The tip of a laser cutting head sends the beam and nitrogen at 16 bar into the cut, and also serves as the electrode that senses the gap of about 1 mm to the sheet. It screws into a ceramic holder with a 12.3 mm face, whose M8 × 0.75 metal bush begins 2 mm behind that face and is 5 mm long, and its end must lie 14 mm below the face. The gas supply gives 100 m³/h, hot spatter flies up from the cut, panel flanges stand close by, and we fit 300 a year.

Copper carries away heat and conducts the sensing signal, and spatter doesn't stick to it easily, so I turn the nozzle from copper bar.

The gas supply sets the orifice. At 16 bar a 3 mm hole passes about 86 m³/h; 3.5 mm would pass about 117, more than there is. The hole runs straight for the last 8.4 mm, behind a 5 mm bore with a short cone between.

A 6 mm threaded neck reaches 4 mm into the bush. The 11 mm shoulder seats on the ceramic's face, which fixes the tip 14 mm below it. After 3 mm of straight rim the outside tapers over 11 mm to 4.4 mm at the end, to get in beside flanges, and 0.7 mm of wall remains round the hole.

A round, smooth rim only 3 mm high would give a spanner no hold, and fingers alone may not tighten it firmly or free it once spatter sticks. So I mill two flats on it, 10 mm apart. They cover its full 3 mm and run on for 1.7 mm, until they come out of the taper; if they ended with the rim, they would leave a ledge, and no spanner thicker than 3 mm would go on. The shoulder still reaches 5 mm from the axis at the flats, beyond the 8 mm neck.

CAD program (build123d, mm):

```python
"""Nozzle, drawn upside down: z = 0 is the shoulder, which seats on the ceramic's face, and the tip is at z = 14."""

from math import acos, radians, sin, tan
from typing import NamedTuple
from build123d import *

X = Vector(1, 0, 0)
Y = Vector(0, 1, 0)
Z = Vector(0, 0, 1)


class Bore(NamedTuple):
    """A round seat. rough: the diameter that is open already; lead: the chamfer of a fit; island: a spigot left standing."""

    points: list
    out: Vector
    d: float
    depth: float
    rough: float = 0
    lead: float = 0
    island: float = 0


class Pocket(NamedTuple):
    """A pocket inside the corners. lead: the chamfer of its mouth; rough: the width that is open already."""

    points: list
    out: Vector
    radius: float
    depth: float
    lead: float = 0
    rough: float = 0


class Facing(NamedTuple):
    """A face that stands free: all inside the corners is taken off."""

    points: list
    out: Vector
    depth: float


class Groove(NamedTuple):
    """An undercut ring between two diameters, open toward the first."""

    points: list
    out: Vector
    mouth: float
    root: float
    depth: float


def across(out):
    """The direction from which angles about out are counted."""
    return Y if abs(out.X) > 0.999 else (X - out * out.X).normalized()


def standing(point, out=Z, side=None):
    """The place of a piece that stands on the point with its z along out and its x toward side."""
    return Plane(Vector(point), side or across(out), out).location


def inset(corners, by):
    """The polygon with each side moved inward."""
    points = [Vector(*p) for p in corners]
    hand = 1 if sum(a.cross(b).Z for a, b in zip(points, points[1:] + points[:1])) > 0 else -1
    moved = []
    for before, p, after in zip(points[-1:] + points, points, points[1:] + points[:1]):
        m, n = Z.cross(p - before).normalized() * hand, Z.cross(after - p).normalized() * hand
        moved.append(tuple(p + (m + n) * by / (1 + m.dot(n)))[:2])
    return moved


def seen_from(place, *features):
    """Features that are given in a link's frame, in the frame of a piece at that place."""
    plane = Plane(place)
    return [f._replace(points=[plane.to_local_coords(p) for p in f.points], out=plane.to_local_coords(plane.origin + f.out)) for f in features]


def stepped(outside, inside=(), start=0, edge=0.5, drilled=False):
    """The half section of a turned piece. Steps are (diameter, length), or (from, to, length) for a cone; square edges are broken."""
    sides = []
    for steps in (outside, inside or [(0, sum(step[-1] for step in outside))]):
        z, side = start, []
        for *diameters, length in steps:
            side += [p for p in ((diameters[0] / 2, z), (diameters[-1] / 2, z + length)) if p not in side]
            z += length
        sides.append(side)
    points, profile = [Vector(*p) for p in sides[0] + sides[1][::-1]], []
    for before, p, after in zip(points[-1:] + points, points, points[1:] + points[:1]):
        a, b = before - p, after - p
        cut = min(edge, a.length * 0.4, b.length * 0.4)
        sharp = cut and p.X and not (drilled and (p.X, p.Y) in sides[1]) and b.normalized().cross(a.normalized()).Z > 0.999
        profile += [p + a.normalized() * cut, p + b.normalized() * cut] if sharp else [p]
    return [(round(p.X, 3), round(p.Y, 3)) for p in profile]


CONE_TIP = -384
NOZZLE_TIP = -410
NOZZLE_THREAD = (8, 0.75)
CERAMIC_LENGTH = 12
NOZZLE_BORE = (5, 11)
ORIFICE = 3
NOZZLE_LENGTH = CONE_TIP - CERAMIC_LENGTH - NOZZLE_TIP
NOZZLE_PROFILE = stepped([(NOZZLE_THREAD[0], 6), (11, 3), (11, 4.4, NOZZLE_LENGTH - 3)], [NOZZLE_BORE, (NOZZLE_BORE[0], ORIFICE, 0.6), (ORIFICE, NOZZLE_LENGTH - 5.6)], -6, 0)
NOZZLE_FLATS = 10  # across the rim, for a spanner; they run out in the taper, and leave no ledge in its way
NOZZLE_CUTS = [Facing([Vector(side * 11 / 2, y, z) for y, z in ((-4, -1), (4, -1), (4, 5), (-4, 5))], X * side, (11 - NOZZLE_FLATS) / 2) for side in (-1, 1)]


def outline(corners, radius=0):
    """A closed wire round the corners, rounded by one radius or by one for each."""
    points = [Vector(p) for p in corners]
    if not radius:
        return Wire.make_polygon(points)
    radii = radius if isinstance(radius, list) else [radius] * len(points)
    arcs = []
    for before, p, after, r in zip(points[-1:] + points, points, points[1:] + points[:1], radii):
        a, b = (before - p).normalized(), (after - p).normalized()
        half = acos(a.dot(b)) / 2
        arcs.append((p + a * r / tan(half), p + (a + b).normalized() * r * (1 / sin(half) - 1), p + b * r / tan(half)))
    return Wire([e for arc, following in zip(arcs, arcs[1:] + arcs[:1]) for e in (Edge.make_three_point_arc(*arc), Edge.make_line(arc[2], following[0]))])


def prism(corners, way, radius=0):
    return Solid.extrude(Face(outline(corners, radius)), way)


def half_section(profile):
    return Face(Wire.make_polygon([(r, 0, z) for r, z in profile]))


def skin(plane, stations):
    """A body lofted through (level, corners, radius, blend) stations: straight between them, and rounded over blend at each."""
    rows = [([Vector(*p, level) for p in corners], r if isinstance(r, list) else [r] * len(corners)) for level, corners, r, _ in stations]

    def mix(a, b, share):
        return tuple([u + (v - u) * share for u, v in zip(*pair)] for pair in zip(a, b))

    def toward(a, b, length):
        return mix(a, b, min(length / max((q - p).length for p, q in zip(a[0], b[0])), 0.48))

    spans, start = [], rows[0]
    for before, row, after, (*_, blend) in zip(rows, rows[1:], rows[2:], stations[1:]):
        first, last = toward(row, before, blend), toward(row, after, blend)
        spans += [[start, first]] + [[first, mix(mix(first, last, 0.5), row, 0.5), last]] * bool(blend)
        start = last
    spans.append([start, rows[-1]])
    sides = [face for span in spans for face in Shell.make_loft([outline(*row) for row in span], len(span) == 2).faces()]
    return plane.location * Solid(Shell(sides + [Face(outline(*rows[0])), Face(outline(*rows[-1]))])).fix()


def pocket_mouth(f):
    place = standing(f.points[0], f.out)
    corners = [(p.X, p.Y) for p in seen_from(place, f)[0].points]
    return skin(Plane(place), [(-f.lead, corners, f.radius, 0), (0, inset(corners, -f.lead), f.radius + f.lead, 0)])


def cutters(feature):
    """What a machined feature takes away."""
    f, depth = feature, feature.depth
    if isinstance(f, (Pocket, Facing)):
        well = prism([p + f.out * 0.02 for p in f.points], -f.out * (depth + 0.02), f.radius if isinstance(f, Pocket) else 0)
        return [well, pocket_mouth(f)] if isinstance(f, Pocket) and f.lead else [well]
    if isinstance(f, Groove):
        profile = [(f.mouth / 2, 0), (f.root / 2, 0), (f.root / 2, -depth), (f.mouth / 2, -depth)]
    elif isinstance(f, Bore) and f.island:
        profile = [(f.island / 2 - f.lead, 0), (f.d / 2, 0), (f.d / 2, -depth), (f.island / 2, -depth)] + [(f.island / 2, -f.lead)] * bool(f.lead)
    elif isinstance(f, Bore):
        profile = [(0, 0), (f.d / 2 + f.lead, 0)] + [(f.d / 2, -f.lead)] * bool(f.lead) + [(f.d / 2, -depth), (0, -depth)]
    else:
        drill = {"tapped": tap_drill(f), "reamed": f.d - 0.2}.get(f.kind, f.d)
        full = {"tapped": f.thread, "reamed": depth - 1}.get(f.kind, 0)
        point = 0 if f.kind == "flat" or drill > 25 else drill / 2 / tan(radians(70))
        profile = [(0, 0), (f.d / 2, 0)] + [(f.d / 2, -full), (drill / 2, -full)] * bool(full) + [(drill / 2, -depth), (0, -depth - point)]
    cutter = Solid.revolve(half_section(profile), 360, Axis.Z)
    return [standing(p, f.out) * cutter for p in f.points]


def tap_drill(holes):
    core = holes.d - holes.pitch
    return round(core + 0.01, 1) if core < 13 else round(core * 2 - 0.01) / 2


def machine(features):
    """Cuts the features from the piece that is being built."""
    add([cutter for feature in features for cutter in cutters(feature)], mode=Mode.SUBTRACT)


profile = NOZZLE_PROFILE
features = NOZZLE_CUTS

with BuildPart() as piece:
    revolve(half_section(profile), Axis.Z)
    if features:
        machine(features)

result = piece.part
```
